- A machine that exercises ankles holds the patient's calf between two rails. One upright on each side carries a rail's clamping block on a tilting yoke.
- Datum: the yoke's tilt axis; x toward the knee, z up.
- Below, its inner face meets the end of a steel cross web, 8 mm thick, from x = 12.5 to 20.5 and z = 12.3 to 39.
- Above, its outer face carries the block on two M6 screws, at x = 28.1, z = 104.6 and x = 23.5, z = 77.0.
- The block's face lies 5 mm outside the web's end.
- Load: up to 50 N m in the x-z plane on the side with the drive, from the drive's peak torque, the weight and the patient's push.
- Indoors, wiped with disinfectant. 300 a year.

The moment lies in the plane of the plate, so a flat piece on edge is the right shape and needs no bend. The 5 mm between web end and block sets the thickness. I choose S235, which welds readily to the steel web.

Width is mine to set. At 26 mm the section modulus is 5 × 26² / 6 = 563 mm³, and the lower screw hole hardly changes it, being near the middle. So 50 N m gives about 90 MPa, well under the 235 MPa yield.

The plate runs from z = 12.3, level with the lower edge of the web's end, to 114, which leaves 9 mm above the top screw's centre. Its back edge is flush with the web's back face. The holes are 6.2 mm, close on M6, because they set the rail's slope. Laser cutting makes outline and holes in one go. Three corners are rounded to 4 mm; the one at the web's foot stays square. Powder coat covers it, masked where the block clamps.

CAD program (build123d, mm):

```python
"""Yoke leg, drawn flat from the tilt axis: x toward the knee, y up, z through the thickness."""

from build123d import *

PIVOT_X, PIVOT_Z = 368, 533
LINK_LENGTH = 290
LINK_DIP = 3.5
HUB_TUBE = (25, 2)
YOKE_WEB_Z = (-9, 12.3, 39)
YOKE_LEG_T = 5
YOKE_LEG_W = 26
YOKE_TOP = 114
ANKLE_Z = 655
RAIL_PITCH = 9.5
BLOCK_S = 111
BLOCK_SCREWS = (-17, -45)


def point(place, x=0, y=0, z=0):
    return (place * Pos(x, y, z)).position


LINKS = Pos(PIVOT_X, 0, PIVOT_Z) * Rot(0, -LINK_DIP, 0)
YOKE = Pos(point(LINKS, -LINK_LENGTH))
ANKLE = Pos(0, 0, ANKLE_Z)
RAILS = ANKLE * Rot(0, RAIL_PITCH, 0)


def near(shapes, *points):
    """The edge or vertex nearest to each point."""
    return [shapes.sort_by_distance(p)[0] for p in points]


YOKE_X = HUB_TUBE[0] / 2
LEG_HOLES = [(p.X, p.Z) for p in (point(YOKE.inverse() * RAILS, BLOCK_S, 0, h) for h in BLOCK_SCREWS)]

with BuildPart() as leg:
    with BuildSketch() as outline:
        with Locations((YOKE_X, YOKE_WEB_Z[1])):
            Rectangle(YOKE_LEG_W, YOKE_TOP - YOKE_WEB_Z[1], align=Align.MIN)
        fillet(near(outline.vertices(), (0, YOKE_TOP), (2 * YOKE_LEG_W, YOKE_TOP), (2 * YOKE_LEG_W, 0)), 4)
        with Locations(*LEG_HOLES):
            Circle(6.2 / 2, mode=Mode.SUBTRACT)
    extrude(amount=YOKE_LEG_T)

result = leg.part
```
